Water leaves a pool robot upward through this part, right above its propeller. Needed: 8,000 a year, for sun and chlorinated water.
- Below it is a duct of ASA with a socket 90.8 mm in bore, from z = 270 to 276. The two are joined for good.
- It rests on the hood's flat top at z = 292, over a hole 97 mm across. Four notches in the hole's edge, 2.7 mm wide, reach 50.4 mm from the axis, the first at −20 degrees.
- The propeller is 76 mm across and turns at 2,800 rpm, its hub's top at z = 251. The flow is 18 m³/h and swirls.
- A 12 mm test finger must not get through.
- The duct's mouth hangs low inside the hood, so air gathers under the hood's top round the duct. It must escape as the robot sinks.

A finger guard with small holes everywhere would choke the flow, so I use twelve thin radial vanes, 1.5 mm at the foot and 24 mm high, in a mouth 86 mm across. Alone they leave gaps of about 20 mm near the rim. One ring at 31 mm radius, only 4.5 mm high and deep at the foot, closes them: a cell inside it passes under 11.8 mm, and the space outside it is about 10 mm wide.

The skirt runs down to z = 270 and is cemented into the duct's socket, ASA to ASA. A 104 mm rim covers the hole, and four keys in the notches centre the part and take the swirl's torque. Four slits, 1.6 × 10 mm, go through the dished rim outside the skirt, where the trapped air collects. The part is injection moulded and parts under its rim, so the vanes draw straight up. The middle, where all twelve meet, is cored out from below.

CAD program (FreeCAD, mm):

```python
"""Grille. Four keys centre it and take the swirl; four slits in its dished rim let the air out of the hood as the robot sinks."""

import math
import FreeCAD as App
import Part
from FreeCAD import Vector

DRAFT = 0.6  # ribs, bores and deep cores
SHOW_DRAFT = 1  # polished outer faces
HOOD_TOP = 298
SHELL_INSET = 6
SHELL_TOP = HOOD_TOP - SHELL_INSET
GRILLE_D, OUTLET_D, GRILLE_SKIRT_D, GRILLE_FOOT, VANES = 104, 86, 91, 270, 12
FINGER_RING_R = 31  # deep in the grille: neither inside nor outside it does a cell pass 12 mm
OUTLET_HOLE_R = 48.5
KEY_TURN = -20
VANE_TURN = 24


def slope(height, draft=DRAFT):
    return abs(height) * math.tan(math.radians(draft))


def prism(x0, x1, y0, y1, z0, z1, draft=DRAFT):
    """A block from z0 to z1 that narrows by the draft as it goes."""
    wires = []
    for z, inset in ((z0, 0), (z1, slope(z1 - z0, draft))):
        a, b, c, d = x0 + inset, x1 - inset, y0 + inset, y1 - inset
        wires.append(Part.makePolygon([Vector(a, c, z), Vector(b, c, z), Vector(b, d, z), Vector(a, d, z), Vector(a, c, z)]))
    return Part.makeLoft(wires, True, True)


def turned(profile, start):
    """A profile of (radius, z), revolved about Z, with its seam at the angle start."""
    points = [Vector(r, 0, z) for r, z in profile]
    face = Part.Face(Part.makePolygon(points + points[:1]))
    return face.revolve(Vector(0, 0, 0), Vector(0, 0, 1), 360).rotated(Vector(0, 0, 0), Vector(0, 0, 1), start)


def around(shape, count, start=0):
    return [shape.rotated(Vector(0, 0, 0), Vector(0, 0, 1), start + k * 360 / count) for k in range(count)]


top, rim, skirt, mouth = SHELL_TOP + 5.5, GRILLE_D / 2, GRILLE_SKIRT_D / 2, OUTLET_D / 2
groove = [(rim - 3.8, SHELL_TOP), (rim - 3.5, SHELL_TOP + 2.8), (rim - 2.2, SHELL_TOP + 2.8), (rim - 2, SHELL_TOP)]

# the seams lie under a vane or a key
grille = turned([(skirt - 0.8, GRILLE_FOOT), (skirt - 0.22, GRILLE_FOOT + 0.6), (skirt, SHELL_TOP), (rim, SHELL_TOP), (rim - 0.1, top),
                 (rim - 3, top), (mouth, top - 4.5), (mouth - 0.25, GRILLE_FOOT)], VANE_TURN)
rim_edge = [e for e in grille.Edges if isinstance(e.Curve, Part.Circle) and abs(e.Curve.Radius - (rim - 0.1)) < 1e-4]
grille = grille.makeFillet(2, rim_edge)
grille = grille.cut(turned(groove, KEY_TURN))

vane = prism(0, mouth + 1, -0.75, 0.75, GRILLE_FOOT, top - 3.5)
post_height = top - 2.5 - GRILLE_FOOT
post = Part.makeCone(1.8, 1.8 - slope(post_height), post_height, Vector(0, 0, GRILLE_FOOT))
bore = Part.makeCone(1.6, 1.6 - slope(16, 2), 16, Vector(0, 0, GRILLE_FOOT))
finger_ring = turned([(FINGER_RING_R, GRILLE_FOOT), (FINGER_RING_R + 1.6, GRILLE_FOOT),
                      (FINGER_RING_R + 1.5, GRILLE_FOOT + 4.5), (FINGER_RING_R + 0.1, GRILLE_FOOT + 4.5)], VANE_TURN)
key = prism(skirt - 1, OUTLET_HOLE_R + 1.7, -1.2, 1.2, SHELL_TOP + 2.9, SHELL_TOP - 3)
slit = prism(skirt + 0.2, skirt + 1.8, -5, 5, top, SHELL_TOP, SHOW_DRAFT)

grille = grille.fuse(around(vane, VANES, VANE_TURN) + [post, finger_ring] + around(key, 4, KEY_TURN))
grille = grille.cut([bore] + around(slit, 4, 9))

result = grille.removeSplitter()
Part.show(result)
```
